When the robot is docked, the station sucks its bin empty through a port in the robot's round side. This part leads the air from there through the bay wall to the hose.

Origin: floor under the tower's centre, y to the rear. The duct's axis is parallel to y at x −93.9, z 79.4. It passes a 33.8 mm hole in the 3.2 mm bay wall near y 44. The suction hose, 32 mm bore and flexible, comes from behind and ends at y 56.

In front, a foam ring, 44 outside, 30 inside and 8 thick, must sit square to the robot's side. Its seat is centred at y 19.4 and faces forward, turned 31.4° toward +x and 2.6° down. The robot stops 5.5 mm from that seat, now and then a little askew.

Gritty air, damp surroundings, 300,000 pieces yearly.

A robot that arrives askew should push the nozzle aside, not jam on it. So I make it of TPU, as a tube with a wall of about 2.4 mm.

The tube is about 34 mm across in front and tapers to 33 at its rear end, y 68. It slips through the wall's hole with about 0.2 mm all round, where it is glued. The hose stretches over its last 12 mm. The bore is about 29.2 mm in front and 28.1 behind, without a step where hair could catch.

The flange is cut at the robot's angle, 2.4 mm thick. It is 46 mm wide at its narrowest, so the outer edge of the 44 mm foam ring lies on it all round. The ring's inner edge overhangs the slanted mouth by up to 2 mm. With 5.5 mm to the robot the ring is squeezed by 2.5 mm at its top and bottom. To the left and right the robot's side, 175 mm in radius, curves away by 22² / (2 × 175) = 1.4 mm, so the ring's outer edge is squeezed by only 1.1 mm there. It is still pressed all round. The mould opens along the bore and parts along the slanted flange, so the slant costs no slide.

The model, in FreeCAD:

```python
"""Dust nozzle. A soft tube, whose slanted flange carries a foam ring."""

import math
import FreeCAD as App
import Part
from FreeCAD import Vector

DRAFT = 0.6
BODY_R = 175
FLOOR = 20
TYRE_D = 70
AXLE_Z = TYRE_D / 2
DUST_PORT, DUST_MOUTH_Z = (-91, 57), 59
DOCK_AXLE, DOCK_PITCH = (-132.8, 46.9), 3
DOCKED = App.Placement(
    Vector(0, *DOCK_AXLE),
    App.Rotation(Vector(0, 0, 1), -90) * App.Rotation(Vector(0, 1, 0), DOCK_PITCH),
) * App.Placement(Vector(0, 0, -AXLE_Z), App.Rotation())
NOZZLE_GAP = 5.5


def polar(r, angle):
    return r * math.cos(math.radians(angle)), r * math.sin(math.radians(angle))


def drawn(d, start, end, angle=DRAFT):
    """A disc on the dust axis, drawn along Y from start to end, narrowing by the draft."""
    x, z = dust_axis()
    length = end - start
    end_r = d / 2 - length * math.tan(math.radians(angle))
    return Part.makeCone(d / 2, end_r, length, Vector(x, start, z), Vector(0, 1, 0))


def skin_radius(z):
    return BODY_R - (z - FLOOR) * math.tan(math.radians(DRAFT))


def nozzle_face():
    """The nozzle's flange, square to the docked robot's side at its dust port; z points to the robot."""
    r = skin_radius(DUST_MOUTH_Z)
    angle = 180 - math.degrees(math.asin(DUST_PORT[0] / r))
    return DOCKED * App.Placement(
        Vector(*polar(r + NOZZLE_GAP, angle), DUST_MOUTH_Z + 0.5),
        App.Rotation(Vector(0, 0, 1), Vector(*polar(-1, angle), 0)),
    )


def dust_axis():
    position = nozzle_face().Base
    return round(position.x, 1), round(position.z, 1)


def before_nozzle(level):
    box = Part.makeBox(160, 160, 80 - level, Vector(-80, -80, level))
    return box.transformed(nozzle_face().toMatrix())


part = drawn(34.1, 2, 68, angle=0.5)
part = part.fuse(drawn(46.6, 2, 50).common(before_nozzle(-2.4)))
part = part.cut(drawn(29.3, 2, 69, angle=0.5))
part = part.cut(before_nozzle(0))

result = part.removeSplitter()
Part.show(result)
```
